- The lower half of an adjustable thigh in a walking exoskeleton. It hangs from a guide and carries the knee drive. 120 a year.
- Datum: knee axis and the drive-side face.
- Guide channel: 40 wide, 12.3 deep, 180 long, from 90 to 270 above the knee when shortest. Travel 110 mm, in steps of 10.
- When shortest, a 5 mm limit dowel stands at 142, a 4 mm index pin enters either edge at 130, and clamp screws press the opposite edge at 155 and 210.
- A guard round the hip allows nothing above 309.
- Knee flange: 40 mm pilot, 2.5 high; eight M5 threads on a 60 circle; 4 mm dowel above the axis. A 75 mm clamping ring surrounds it.
- Stop buffers, 16 mm, at 50 radius, meet edges 20 from the centreline.
- A guard behind takes four M3 screws on the 60 circle.
- Loads: 70 N m from the knee, 36 N m sideways.

The channel sets the section, so I mill a bar 39.9 x 12 mm from 7075 plate. At the slot and index holes the knee's 70 N m gives about 29 MPa and the sideways 36 N m about 48. That is low for 7075, which also keeps the edges from bruising under pins and screws.

The knee end is a 76 mm disc, so that it covers the 75 mm clamping ring. The M5 heads are sunk 5.5 mm into its back.

Twelve index holes run up each edge from 130 to 240 mm, so one piece fits either leg. An 8 mm slot, 115 long, gives the 5 mm dowel exactly 110 mm of travel and keeps the slide from coming out.

The bar ends at 307 mm, 2 mm short of the hip's guard. The price is at the long end: 107 mm stays in the guide, and from 90 mm of extension only the lower clamp screw bears fully.

The part in FreeCAD (millimetres):

```python
"""Thigh slide. About the knee."""

import math
import FreeCAD as App
import Part
from FreeCAD import Vector

PLAY = 0.1
INDEX_PITCH = 10
THIGH_RANGE = (370, 480)
LINK_T, LINK_W, LINK_DISC, SLIDE_TOP = 12, 40, 76, 63
SLIDE_STOP_Y, PIN_Y = -228, -240
OUTPUT_PILOT = 40
OUTPUT_PCD = 60
THREAD = {2.5: (0.45, 2.05, 2.9), 3: (0.5, 2.5, 3.4), 4: (0.7, 3.3, 4.5), 5: (0.8, 4.2, 5.5), 6: (1, 5, 6.6),
          8: (1.25, 6.8, 9), 10: (1.5, 8.5, 11)}
INDEX_HOLE = 4.3
STOP_DOWEL = 5
SLIP = 0.03
X = Vector(1, 0, 0)
Z = Vector(0, 0, 1)
O = Vector(0, 0, 0)


def polar(radius, angle):
    return radius * math.cos(math.radians(angle)), radius * math.sin(math.radians(angle))


def circle_of(count, pcd, z, first=0.0):
    return [Vector(*polar(pcd / 2, first + 360 * k / count), z) for k in range(count)]


def holes(points, out, d, depth):
    """Holes into a face that looks along out."""
    return [Part.makeCylinder(d / 2, depth, p, out * -1) for p in points]


def clearance(points, out, m, depth):
    return holes(points, out, THREAD[m][2], depth)


def counterbored(points, out, m, depth, sink=0.5):
    return clearance(points, out, m, depth) + holes(points, out, 1.9 * m, m + sink)


def settings(travel):
    return range(travel[0], travel[1] + 1, INDEX_PITCH)


def output_dowel(z):
    return circle_of(1, OUTPUT_PCD, z, 90)


def guard_screws(z):
    return circle_of(4, OUTPUT_PCD, z, 45)


def extruded(edges):
    """A closed outline at z = 0, taken down through the link's thickness."""
    return Part.Face(Part.Wire(edges)).extrude(Vector(0, 0, -LINK_T))


def output_seat():
    """Where a link takes a drive's output flange."""
    cuts = holes([O], Z, OUTPUT_PILOT, 3)
    cuts += counterbored(circle_of(8, OUTPUT_PCD, -LINK_T, 22.5), Z * -1, 5, LINK_T)
    cuts += holes(output_dowel(0), Z, 4 + SLIP, LINK_T)
    cuts += holes(guard_screws(0), Z, 3, LINK_T)
    return cuts


def telescope(lengths):
    """A slide's stop slot and index holes, for these lengths of the limb."""
    r = 8 / 2
    middle = sum(lengths) / 2 + SLIDE_STOP_Y
    half = (lengths[1] - lengths[0] + STOP_DOWEL) / 2 - r
    low, high = middle - half, middle + half
    cuts = [extruded([
        Part.LineSegment(Vector(r, low, 0), Vector(r, high, 0)).toShape(),
        Part.Arc(Vector(r, high, 0), Vector(0, high + r, 0), Vector(-r, high, 0)).toShape(),
        Part.LineSegment(Vector(-r, high, 0), Vector(-r, low, 0)).toShape(),
        Part.Arc(Vector(-r, low, 0), Vector(0, low - r, 0), Vector(r, low, 0)).toShape(),
    ])]
    for s in (-1, 1):
        points = [Vector(s * (LINK_W - PLAY) / 2, v + PIN_Y, -LINK_T / 2) for v in settings(lengths)]
        cuts += holes(points, X * s, INDEX_HOLE, 6)
    return cuts


# The bar runs out of the disc at the neck
w = (LINK_W - PLAY) / 2
top = THIGH_RANGE[0] - SLIDE_TOP
neck = math.sqrt((LINK_DISC / 2) ** 2 - w ** 2)
link = extruded([
    Part.LineSegment(Vector(w, neck, 0), Vector(w, top, 0)).toShape(),
    Part.LineSegment(Vector(w, top, 0), Vector(-w, top, 0)).toShape(),
    Part.LineSegment(Vector(-w, top, 0), Vector(-w, neck, 0)).toShape(),
    Part.Arc(Vector(-w, neck, 0), Vector(0, -LINK_DISC / 2, 0), Vector(w, neck, 0)).toShape(),
])
corners = [e for e in link.Edges if e.BoundBox.ZLength > LINK_T / 2 and e.CenterOfMass.y > 20]
link = link.makeFillet(8, corners)

result = link.cut(output_seat() + telescope(THIGH_RANGE))
Part.show(result)
```
